Design the top plate of a wafer robot's lifting carriage, which brings the ball screw's force, 1070 N at peak, to the carriage's two cheeks and holds the top of its motor housing. Taking the robot's axis as datum and y to the rear, the housing has a 110 mm neck and six M4 threads on a 122 mm circle from 0°, the cheeks take M5 screws at x = ±58 and ±74, y = 61, and a 60 × 50 mm nut block hangs below at y = 93.5 on four M5 at ±23.5 and ±18.5 from its centre, with a 28 mm nut rising through. The nut's grease point must be reached from above at y = 71.5, a limit flag takes two M3 at (61, ±9), 20 mm bumpers above meet the plate at (±73, 46), and anything that reaches back to the screw runs in a channel 66 mm wide that ends at y = 125; yearly need is 300.

The screw pushes 32.5 mm behind the cheeks' screws, so this plate works as a short cantilever, and that sets its thickness. At 14 mm, where the 60 mm wide tongue leaves the body, 1070 N × 25.5 mm gives 27 N m on 1,960 mm³, or 14 MPa. Strength is ample in 6061-T6; the thickness is there for stiffness.

The tongue ends at y = 118.5 and has 3 mm at each side in the channel. A 30 mm hole clears the nut, which the block below locates. The 110 mm bore fits round the housing's neck.

Screws enter from above into counterbores, which keeps the top flat for the bumpers; the body reaches x = ±83 and y = 36 to cover them fully. An M4 thread through the plate takes the grease nipple. The outline is flat, so it is milled from plate on a vacuum table.

The model, in OpenSCAD:

```openscad
// Upper deck.

$fn = 192;
eps = 0.01;

function bolt_circle(diameter, count, start = 0) =
    [for (k = [0 : count - 1]) diameter / 2 * [cos(start + k * 360 / count), sin(start + k * 360 / count)]];
function left_right(points) = [for (side = [-1, 1], p = points) [side * p[0], p[1]]];
function both_sides(points) = [for (side = [-1, 1], p = points) [p[0], side * p[1]]];
function shifted(points, dx, dy) = [for (p = points) p + [dx, dy]];

CLEARANCE = [[2, 2.4], [3, 3.4], [4, 4.5], [5, 5.5], [6, 6.6]];  // ISO 273 medium
COUNTERBORE = [[3, 6.5], [4, 8], [5, 9.5], [6, 11]];  // across
SINK = [[3, 3.2], [4, 4.5], [5, 5.5], [6, 7]];  // deep
SPINE_Y = 95;
RAIL_X = 66;
BLOCK_W = 34;
BLOCK_H = 28;
GREASE_NIPPLE_Y = -22;
SCREW_Y = 93.5;
NUT_D = 28;
UPPER_DECK_T = 14;
CHEEK_T = 12;
CHEEK_Y = SPINE_Y - BLOCK_H;
CHEEK_ENDS = left_right([[8, -CHEEK_T / 2]]);
CHEEK_SCREWS = left_right(shifted(CHEEK_ENDS, RAIL_X, CHEEK_Y));
NUT_BLOCK = [60, 50, 18];
NUT_BLOCK_SCREWS = left_right(both_sides([[23.5, 18.5]]));
CHAIN_Y = -15.5;
CHAIN_R = 38;
CHAIN_OUTSIDE = [19, 41];
CHAIN_SOLE = 1;
ANCHOR_T = 3;
MOVING_END_Y = CHAIN_Y + CHAIN_R + CHAIN_OUTSIDE[0] / 2 + CHAIN_SOLE;
DECK_FRONT = MOVING_END_Y + ANCHOR_T;
FLAG_SCREWS = both_sides([[61, 9]]);
HOUSING_D = 132;
HOUSING_PILOT = 110;
HOUSING_SCREWS = bolt_circle(122, 6);
CORNER_R = 4.5;
THROUGH = UPPER_DECK_T + eps;

half = RAIL_X + BLOCK_W / 2;

// Plain holes, and tapped ones at their major diameter, down from the top.
module drill(points, diameter, depth) {
    for (p = points)
        translate([p[0], p[1], UPPER_DECK_T - depth])
            cylinder(d = diameter, h = depth + eps);
}

module counterbore(points, thread) {
    drill(points, lookup(thread, CLEARANCE), THROUGH);
    drill(points, lookup(thread, COUNTERBORE), lookup(thread, SINK));
}

module span(x0, x1, y0, y1) {
    translate([x0, y0]) square([x1 - x0, y1 - y0]);
}

// Rounds the outer and the inner corners.
module rounded(r) {
    offset(r = r) offset(delta = -r)
        offset(r = -r) offset(delta = r)
            children();
}

module outline() {
    rounded(CORNER_R) {
        circle(r = HOUSING_D / 2 + 1);
        span(-half, half, DECK_FRONT, CHEEK_Y + 1);
        span(-NUT_BLOCK[0] / 2, NUT_BLOCK[0] / 2, 0, SCREW_Y + NUT_BLOCK[1] / 2);
    }
}

difference() {
    linear_extrude(UPPER_DECK_T) outline();
    drill([[0, 0]], HOUSING_PILOT, THROUGH);
    drill([[0, SCREW_Y]], NUT_D + 2, THROUGH);
    counterbore(HOUSING_SCREWS, 4);
    counterbore(concat(CHEEK_SCREWS, shifted(NUT_BLOCK_SCREWS, 0, SCREW_Y)), 5);
    drill(FLAG_SCREWS, 3, 9);
    // The ball nut is greased from above
    drill([[0, SCREW_Y + GREASE_NIPPLE_Y]], 4, THROUGH);
}
```
